A saw band of 1300 x 13 x 0.65 mm runs round a drive wheel with a 135 mm rim and returns over this free-running wheel, 437 mm away, which must carry the band without touching its set teeth and stop it from creeping backward. Measured along the fixed axle from the block that holds it, two ball bearings of 12 x 28 x 8 mm sit at 2 to 10 and 12 to 20 mm, the band's middle runs at 16 mm with its teeth on the far side, and a sheet cover lies at 24 mm. Both runs of the band together pull with 1600 N in a constant direction while the wheel turns at 47 to 117 rpm in dry metal dust; the saw is built 2,000 times a year.

The band's length settles the diameter: 2 x 437 + π x 135.65 = 1300 mm, so the rim is 135 mm, like the drive wheel's. A grey iron sand casting gives hub, web and rim in one piece. Only the rim, lip, hub faces and bore are turned; the 5.5 mm web stays as cast.

The band's seat is 11.2 mm wide and ends 2 mm short of the tooth tips, so the set teeth hang free. Behind the band a lip 2.5 mm high stands 0.2 mm from its back.

The far bearing lies directly under the band's middle and takes nearly all of the 1600 N; the other keeps the wheel square. Because the pull keeps its direction while the wheel turns, the outer rings would creep in a loose seat. The seats are therefore bored to 27.98 mm for a press fit. A 2 mm land with a 24 mm bore separates the rings, and about 6 mm of iron surrounds them.

The model, in build123d:

```python
"""Idler wheel. z runs along the axle toward the block that holds it, whose face lies at z = -28."""

from build123d import *

Y = Vector(0, 1, 0)
Z = Vector(0, 0, 1)
CUT = Mode.SUBTRACT
BLEND = 3
STOCK = 3
LEAN_STOCK = 2
DEPTH = 52
WHEEL_D = 135
LIP_D = 140
RIM_W, LIP_W = (-48.5, -35), -37.3
WHEEL_PARTING = LIP_W - LEAN_STOCK - 0.5
IDLER_BEARINGS, IDLER_B, IDLER_SEAT, IDLER_BORE = (-48, -38), 8, 27.98, 24  # bearing 6001 in an N7 seat
IDLER_HUB = (IDLER_BEARINGS[0], IDLER_BEARINGS[1] + IDLER_B)
LEAD_IN = 0.6


def aim(at, way, across=None):
    """The place at a point whose z axis points along way."""
    way = Vector(way).normalized()
    return Plane(at, across or (Y.cross(way) if abs(way.Y) < 0.9 else way.cross(Z) * way.Y), way).location


def outline(*corners):
    """A sketch through corners (x, y) or (x, y, radius)."""
    area = sum(a[0] * b[1] - b[0] * a[1] for a, b in zip(corners, corners[1:] + corners[:1]))
    with BuildSketch(mode=Mode.PRIVATE) as sketch:
        Polygon(*[c[:2] for c in corners[:: 1 if area > 0 else -1]], align=None)
        for corner in corners:
            if len(corner) == 3 and corner[2]:
                fillet(sketch.vertices().sort_by_distance((*corner[:2], 0))[0], corner[2])
    return sketch.sketch


def boss(d, at, way, length, mode=Mode.ADD, on=Location(), tip=None):
    with Locations(on * aim(at, way)):
        if tip is None:
            Cylinder(d / 2, length, align=(Align.CENTER, Align.CENTER, Align.MIN), mode=mode)
        else:
            Cone(d / 2, tip / 2, length, align=(Align.CENTER, Align.CENTER, Align.MIN), mode=mode)


def bore(d, at, way, depth, on=Location(), tip=None):
    boss(d, at, way, depth, CUT, on, tip)


def seat(d, at, way, depth, on=Location()):
    """A bore with a lead-in for a bearing or seal."""
    bore(d, at, way, depth, on)
    bore(d + 2 * LEAD_IN, at, way, LEAD_IN, on, tip=d)


def turned(*corners, mode=Mode.ADD):
    """Revolves corners (r, z) or (r, z, radius) about z."""
    revolve(Plane.XZ * outline(*corners), Axis.Z, mode=mode)


def wheel_casting(hub):
    r, (low, top), stock, crown = WHEEL_D / 2, RIM_W, LEAN_STOCK + 0.5, RIM_W[1] + STOCK + 1
    with BuildPart(mode=Mode.PRIVATE) as wheel:
        turned((0, hub[1] + STOCK), (19.5, hub[1] + STOCK), (21, top - 4, BLEND), (r - 9, top - 4, BLEND), (r - 7.5, crown), (LIP_D / 2 + stock - 0.3, crown),
               (LIP_D / 2 + stock, WHEEL_PARTING), (r + stock, low - stock), (r - 7.5, low - stock), (r - 9, low + 4, BLEND), (21, low + 4, BLEND), (19.5, hub[0] - stock), (0, hub[0] - stock))
    return wheel.part


def band_wheel(hub):
    """Hub faces, rim and back lip are turned; the web stays as cast."""
    r, (low, top) = WHEEL_D / 2, RIM_W
    add(wheel_casting(hub))
    turned((0, hub[1]), (30, hub[1]), (30, top), (LIP_D / 2 - 0.5, top), (LIP_D / 2, top - 0.5), (LIP_D / 2, LIP_W), (r, LIP_W), (r, low + 0.5), (r - 0.5, low),
           (30, low), (30, hub[0]), (0, hub[0]), mode=Mode.INTERSECT)


with BuildPart() as wheel:
    band_wheel(IDLER_HUB)
    bore(IDLER_BORE, (0, 0, 0), -Z, DEPTH)
    for z, way in zip(IDLER_HUB, (Z, -Z)):
        seat(IDLER_SEAT, (0, 0, z), way, IDLER_B)

result = wheel.part
```
